Four of these arms raise and lower the cutting deck of a robotic mower, swinging about 17 degrees either side of level. Each is fixed to a stainless cross shaft of 20 mm diameter, the datum, and at 100 mm from it carries a flanged polymer bush, 10 mm outside and 4 mm long, in which the deck's 8 mm pin turns; if the deck snags, the whole 500 N of the lift can hang on one arm, and wet clippings lie on it all season. The yearly need is 1,600.

An arm that only bends in its own plane can be flat. I cut it from 4 mm stainless 304 sheet, as thick as the bush is long. It doesn't rust under clippings, and it welds to the stainless shaft.

The outline follows the bending: an eye of 17 mm radius at the shaft, one of 11 mm at the pin, and straight edges between. With 500 N at the pin, the section just outside the big eye sees 500 x 83 = 41.5 N m. It is 32 mm deep, so the stress is 41,500 / (4 x 32² / 6) = 61 MPa, against about 205 MPa at yield.

The shaft's hole is 20.2 mm, loose enough to slip on and be set in a jig before welding. The bush is a press fit, only about 0.04 mm larger than its seat, so the laser cuts its hole undersize and a reamer brings it to 10 H7 (10.000 to 10.015 mm). A drill alone can cut wider than the bush, which would then sit loose.

The part in build123d (millimetres):

```python
"""Link."""

import math
from build123d import *

LINK = 100
LINK_T = 4
LINK_EYE = 10
ROCKER_D = 20
length = LINK
root = 17
tip = 11
root_hole = ROCKER_D + 0.2
tip_hole = LINK_EYE
t = LINK_T

lean = math.asin((root - tip) / length)
with BuildPart() as piece:
    with BuildSketch():
        Circle(root)
        with Locations((length, 0)):
            Circle(tip)
        edge = [(x + r * math.sin(lean), r * math.cos(lean)) for x, r in ((length, tip), (0, root))]
        Polygon(*edge, *[(x, -y) for x, y in edge[::-1]], align=None)
        Circle(root_hole / 2, mode=Mode.SUBTRACT)
        with Locations((length, 0)):
            Circle(tip_hole / 2, mode=Mode.SUBTRACT)
    extrude(amount=t)

result = piece.part
```
